- The piece that touches a breaker's trip button and pushes it in.
- Button: 22 mm across, flush with the panel around it, pressed 6 mm deep. The tip may arrive up to 3 mm off centre and must not scratch the button or catch the panel.
- It sits on an M6 threaded stem that enters 12 mm, and is locked from behind by a thin M6 nut, 10 mm across flats.
- Force 50 N in normal use, 140 N at most, as a quick blow.
- Indoors; 60 needed each year.

Three millimetres off centre on a 22 mm button leaves room for 16 mm, so that is the diameter. The face, 15 mm across inside its 0.5 mm chamfer, spreads 140 N to 0.8 MPa. Black acetal is softer than a metal button, stands repeated blows and turns cleanly, so the tip is turned, drilled and tapped from bar and then parted off.

The M6 thread is 14 mm deep, so the 12 mm of stem never reaches its end and the lock nut always pulls up against the rear face. The core hole goes 2 mm further for the tap. With a total length of 20 mm, 4 mm of solid plastic remains between the hole and the button. Both ends have the same chamfer.

The model, in FreeCAD:

```python
"""Plunger tip."""

import FreeCAD as App
import Part
from FreeCAD import Vector

PITCH = {3: 0.5, 4: 0.7, 5: 0.8, 6: 1.0}
LEAD_IN = 0.5
TIP_D, TIP_L, TIP_THREAD, TIP_HOLE = 16, 20, 14, 16


def disc(d, z0, z1):
    """Round bosses, or holes, from z0 to z1."""
    return Part.makeCylinder(d / 2, abs(z1 - z0), Vector(0, 0, min(z0, z1)))


tip = disc(TIP_D, 0, TIP_L)
tip = tip.makeChamfer(LEAD_IN, [e for e in tip.Edges if isinstance(e.Curve, Part.Circle)])
tip = tip.cut(disc(6, 0, TIP_THREAD))  # M6
tip = tip.cut(disc(6 - PITCH[6], 0, TIP_HOLE))

result = tip
Part.show(result)
```
